Gas leaves a round vacuum well sideways to a turbo pump, and this part is the duct between them, leak-tight at both ends. Distances run from the well's upright axis along the duct's level one: the well is 248 inside and 254 outside, with a hole of 109.1 in its wall, and the pump flange has a bore of 102 and a socket of 109.2 that runs from 338 to its floor at 344. A flange of the well, 292 across, has its top 61 below the duct's axis; room air at 0.101 MPa presses from outside on 1e-6 mbar with fluorine exhaust inside, and 30 a year are to be made.

For the pump's sake the duct should be as open as its flange, so the bore is 102 right through, with no step. The start is 304L tube of 110, which has a wall of 4 and passes 6 above the well's lower flange.

Bought tube is not round enough for weld sockets with 0.1 or 0.2 of play. Both ends are therefore turned to 109, over the last 8 at the pump flange and out to 132 from the axis at the well.

The inner end is milled to a saddle of radius 124, the well's own bore. It lies flush there, so nothing projects into the gas and the weld can follow one smooth edge from inside.

Air pressure hardly loads it: at the turned ends, with 3.5 of wall, the hoop stress is 0.101 x 54.5 / 3.5 = 1.6 MPa. The finished weldment is electropolished.

The model, in OpenSCAD:

```openscad
// Port tube. Along z from the well's axis; its inner end is a saddle, flush with the well's bore.

$fn = 256;

WELL_D = 254;
WELL_WALL = 3;
WELL_SOCKET = 6;
WELL_BORE = WELL_D - 2 * WELL_WALL;
PUMP_FACE_X = 350;
PUMP_TUBE = 110;
PUMP_BORE = 102;
PUMP_FLANGE_T = 12;
PUMP_ENDS = 109;
TRUED_L = 8;
BRANCH_END = PUMP_FACE_X - PUMP_FLANGE_T + WELL_SOCKET;
eps = 0.01;

module disc(d, z0, z1) {
    translate([0, 0, z0])
        cylinder(d = d, h = z1 - z0);
}

difference() {
    union() {
        disc(PUMP_ENDS, 0, BRANCH_END);
        disc(PUMP_TUBE, WELL_BORE / 2 + TRUED_L, BRANCH_END - TRUED_L);
    }
    disc(PUMP_BORE, -eps, BRANCH_END + eps);
    rotate([90, 0, 0])
        cylinder(d = WELL_BORE, h = 2 * PUMP_TUBE, center = true);
}
```
